Stiffener for the front of a bench chest, on the inside, at the middle.

- The front is a frame with its rear face flush. Heights are from the chest floor: a bottom rail from 0 to 50 mm, an open field closed by a 5 mm sheet from 50 to 270 mm, and a top rail from 270 to 322 mm. The sheet laps 7.5 mm behind each rail, in 8 mm rebates.
- The top rail has a hand gap 25 mm deep on either side of a 56 mm wide land. The gaps must stay clear.
- The lid closes at 322 mm and must not touch this part.
- Load: 1000 N down on the land, when someone kneels on the seat's front edge. The rail can't carry that across its 874 mm opening, and the sheet shouldn't have to.
- Shoes and hands brush against it.
- The front is put together at the factory, 6,000 a year.

The load has to get from the top rail to the bottom rail without using the thin sheet, so the post laps both rails and is glued to their rear faces. It is a plain piece of 16 mm MDF, 50 × 312 mm, sawn to size.

At 50 mm wide it hides behind the 56 mm land and stays out of the hand gaps. Centred in the 322 mm height, it ends 5 mm short of floor and lid, so its length needs no fitting and the lid can't land on it.

The smaller glue area is on the bottom rail: from 5 to 42 mm high, below the rebate, by 50 mm wide. That is 1,850 mm², and 1000 N gives 0.54 MPa in shear. The face that looks into the chest has its edges eased to 1.5 mm for hands and shoes.

CAD program (FreeCAD, mm):

```python
"""Front post, lying on its glued face.

The origin is the centre of that face, 161 mm above the chest floor. Y runs along the post's height, and Z into the chest.
"""

import FreeCAD as App
import Part
from FreeCAD import Vector

T = 16                              # painted MDF
EASE = 1.5                          # radius on the edges that show
SEAT_H = 414
PLINTH_H = 60
FLOOR_Z, RIM_Z = PLINTH_H + T, SEAT_H - T
WALL_H = RIM_Z - FLOOR_Z
FRONT_POST_W, FRONT_POST_L = 50, WALL_H - 10      # behind the land between the notches, clear of lid and base

length = FRONT_POST_W
width = FRONT_POST_L

post = Part.makeBox(length, width, T, Vector(-length / 2, -width / 2, 0))

# Round the edges of the show face
show_edges = [e for e in post.Edges if all(v.Z > T - 0.01 for v in e.Vertexes)]
result = post.makeFillet(EASE, show_edges)

Part.show(result)
```
